- Drives and carries one twin wheel of a 600 kg vehicle. 96 a year.
- Datum: the inboard end.
- Reducer output: bore with spline ISO 14, 6 x 28 x 34, usable to 32.
- Shaft nut M40 x 1.5, bearing face at 51; it clamps two 32008 bearings (bore 40) at 51 to 70 and 112 to 131, with a spacer between. The inner one must slide for setting.
- Lip seal for a 50 mm shaft at 133.5 to 141.5.
- Wheel hub: bore 40, from 144 to 239, key DIN 6885 12 x 8 x 80, drawn on by an M12 bolt in the axle's end.
- Worst load: 2,950 N upward at 277, with 1,900 N sideways at 205 radius. Torque 140 N m lasting, 300 peak.
- Grit and water reach the seal.

Bending governs. At the keyway's inboard end, 125 from the load, it reaches 2,950 x 0.125 + 1,900 x 0.205 = 758 N m. The keyed 40 mm section has about 5,360 mm³, so 141 MPa. Torsion is worst in the spline's 24 mm core: 110 MPa at peak. I use quenched and tempered 42CrMo4, turned between chuck and tailstock.

The outer bearing seat is 40.02 for a press fit, the inner one 39.98 so that its cone slides under the nut. A short ramp between them leads the outer cone on. It stops against the 50 mm collar, whose rim is the seal's track, hardened against grit and ground in one holding with the seats.

The inside corners at both faces of this collar, at 131 and 144, have a radius of 0.6 mm. At 131 the bending is 2,950 x 0.146 + 1,900 x 0.205 = 820 N m, or 130 MPa, reversed at every turn of the wheel. A sharp corner can more than treble this, past the roughly 400 MPa that the steel endures. The radius holds the peak to about 350 MPa and clears the chamfered bores of cone and hub.

The spline's gaps are milled with a 10 mm cutter, 1 mm in the root corners. The teeth have 0.08 of flank play. The axle ends 1 mm inside the hub, so the end bolt clamps the hub and not the axle.

The part in CadQuery (millimetres):

```python
"""Axle."""

import cadquery as cq

WHEEL_X = (321, 450)  # middles of the inner and the outer tyre
RIM_T = 3
ADAPTER_SEAT = 95
PILOT_IN = 7
ADAPTER_X = WHEEL_X[0] + RIM_T - PILOT_IN
TAPER_BORE = 40
TAPER_T = 19
CUP_X = (243, 285)
LIP_SEAL_D = 50
SEAL_LEAD = 2  # cone that leads the seal's lips onto their track
STUB_X, SPLINE_END, AXLE_SHOULDER_X = 173, 206, 212
SPLINE_TEETH = 6
SPLINE_D = 34
SPLINE_W = 7
SPLINE_FLOOR, SPLINE_CUTTER, SPLINE_FILLET = 12, 10, 1  # its gaps are milled; FLOOR: from the axis to the step beside each tooth
SPLINE_TIP_PLAY, SPLINE_FLANK_PLAY = 0.3, 0.08
AXLE_END = ADAPTER_X + ADAPTER_SEAT - 1
AXLE_RELIEF_D, AXLE_RELIEF_W, AXLE_TAP = 37.6, 3, 28
AXLE_FILLET = 0.6  # in the inside corners at both faces of the collar; the chamfered bores of cone and hub clear it
SLIDE_FIT = 0.03
PRESS_FIT = 0.02
CONE_PLAY = 0.02  # the inner cone slides on its seat
HUB_KEY = dict(w=12, h=8, length=80, shaft=5, hub=3.3, x=365)  # DIN 6885 A, with the keyways' depths
PITCH = {3: 0.5, 4: 0.7, 5: 0.8, 6: 1, 8: 1.25, 10: 1.5, 12: 1.75}
TAP_DRILL = {3: 2.5, 4: 3.3, 5: 4.2, 6: 5, 8: 6.8, 10: 8.5, 12: 10.2, 16: 14.5}
EDGE = 0.5  # lead-in chamfers


def tap_blind(part, d, depth):
    """A thread at its major diameter, with the core hole running on below it."""
    return (
        part.faces(">Z").workplane().hole(d, depth)
        .faces(">Z").workplane().hole(TAP_DRILL[d], depth + 2 * PITCH[d])
    )


def broken_corners(points):
    """Each corner, given as (diameter, z) or (diameter, z, chamfer), as its one or two points of radius and z."""
    plain = [cq.Vector(p[0] / 2, p[1]) for p in points]
    return [[at + (q - at).normalized() * p[2] for q in (before, after)] if len(p) > 2 else [at]
            for p, at, before, after in zip(points, plain, plain[-1:] + plain, plain[1:] + plain)]


def section(*points):
    """A half section for turning about z."""
    return cq.Workplane("XZ").polyline([(v.x, v.y) for corner in broken_corners(points) for v in corner]).close()


def from_face(x, points):
    """A section given in distances from the robot's middle, counted from the piece's own inboard face."""
    return [(p[0], p[1] - x, *p[2:]) for p in points]


NUT_FACE, COLLAR_X = CUP_X[0] - TAPER_T, CUP_X[1] + TAPER_T
SEAT_X, CONE_SEAT_D, SLIDE_SEAT_D = NUT_FACE + 1, TAPER_BORE + PRESS_FIT, TAPER_BORE - CONE_PLAY
THREAD_END, RAMP_X = SEAT_X - AXLE_RELIEF_W, (CUP_X[1] - 3, CUP_X[1] - 1)  # the ramp leads the outer cone onto its press seat
SPLINE_TIP, TOOTH_W = SPLINE_D - SPLINE_TIP_PLAY, SPLINE_W - SPLINE_FLANK_PLAY


def axle_section():
    hub = TAPER_BORE - SLIDE_FIT
    return from_face(STUB_X, [
        (0, STUB_X), (SPLINE_TIP, STUB_X, 2), (SPLINE_TIP, AXLE_SHOULDER_X),
        (TAPER_BORE, AXLE_SHOULDER_X, 1), (TAPER_BORE, THREAD_END),
        (AXLE_RELIEF_D, THREAD_END), (AXLE_RELIEF_D, SEAT_X),
        (SLIDE_SEAT_D, SEAT_X, EDGE), (SLIDE_SEAT_D, RAMP_X[0]),
        (CONE_SEAT_D, RAMP_X[1]), (CONE_SEAT_D, COLLAR_X),
        (LIP_SEAL_D, COLLAR_X, EDGE), (LIP_SEAL_D, ADAPTER_X - SEAL_LEAD),
        (LIP_SEAL_D - SEAL_LEAD, ADAPTER_X), (hub, ADAPTER_X),
        (hub, AXLE_END, 1), (0, AXLE_END)])


def spline_steps():
    """The two steps that leave a tooth standing on +x; the stub's end lies on z = 0."""
    return (
        cq.Workplane("YZ", origin=(SPLINE_FLOOR, 0, 0))
        .rarray(TOOTH_W + SPLINE_CUTTER, 1, 2, 1)
        .slot2D(2 * (SPLINE_END - STUB_X) + SPLINE_CUTTER, SPLINE_CUTTER, 90)
        .extrude(SPLINE_D / 2)
        .faces("<X").edges().fillet(SPLINE_FILLET)
    )


def key_seat(key, d, origin=0):
    """The floor of a closed keyway on +x, the key's length along the shaft."""
    return cq.Plane(origin=(d / 2 - key["shaft"], 0, key["x"] - origin), xDir=(0, 0, 1), normal=(1, 0, 0))


axle = section(*axle_section()).revolve(360, (0, 0, 0), (0, 1, 0))
axle = (
    axle.edges("%CIRCLE")
    .filter(lambda e: e.radius() < TAPER_BORE / 2 + 1
            and any(abs(e.Center().z - (x - STUB_X)) < 0.01 for x in (COLLAR_X, ADAPTER_X)))
    .fillet(AXLE_FILLET)
)

steps = spline_steps()
for i in range(SPLINE_TEETH):
    axle = axle.cut(steps.rotate((0, 0, 0), (0, 0, 1), i * 360 / SPLINE_TEETH))

keyway = (
    cq.Workplane(key_seat(HUB_KEY, TAPER_BORE, STUB_X))
    .slot2D(HUB_KEY["length"], HUB_KEY["w"])
    .extrude(HUB_KEY["h"])
)
axle = axle.cut(keyway)
axle = tap_blind(axle, 12, AXLE_TAP)

result = axle
```
